Two thin wires are soldered to the back of a toy car's solar panel. The panel is tilted by hand again and again, and the wires must not pull on their solder joints.

Datum: the middle of the panel's back, 65 × 65 mm; x and y along its edges.

- Solder pads: 4 mm diameter at (−7, −8) and (4, −8).
- Wires: 1.1 mm over the insulation, leaving toward −y.
- A steel seat that carries the panel covers the back from y −3.1 upward; stay clear of it.
- The part must cover the bare joints and hold the wires down.
- It is fitted by a pupil after soldering, without tools or waiting time.
- Flat, smooth epoxy board; outdoor sun, dry.
- 50,000 a year.

No tools and no waiting time point to a self-adhesive piece. Foam 1 mm thick gives way over the 1.1 mm wires and still sticks to the board beside them, where a stiff film would bridge.

The piece is 51 × 11 mm and sits centred between the pads at (−1.5, −11). It covers y −16.5 to −5.5. That includes both joints, keeps 2.4 mm from the steel seat, and holds each wire for 8.5 mm from the middle of its pad. A pull on the loop then reaches the tape's edge before the solder.

Along x it runs 18 mm past each pad, so most of its glue lies on flat board and not on wire. Corners have a 0.5 mm radius.

It is die cut from foam tape with the liner left on, which the pupil peels off after soldering.

CAD program (build123d, mm):

```python
"""Lead tape. Self-adhesive foam over the solder pads. It humps over the two leads, but is drawn flat.
The origin is the middle of its outer face, at x -1.5, y -11 from the panel's middle. The glued face is z = 1 and lies on the panel's back."""

from build123d import *

TAPE_L = 51
TAPE_W = 11
TAPE_T = 1
TAPE_CORNER = 0.5

with BuildPart() as tape:
    with BuildSketch():
        RectangleRounded(TAPE_L, TAPE_W, TAPE_CORNER)
    extrude(amount=TAPE_T)

result = tape.part
```
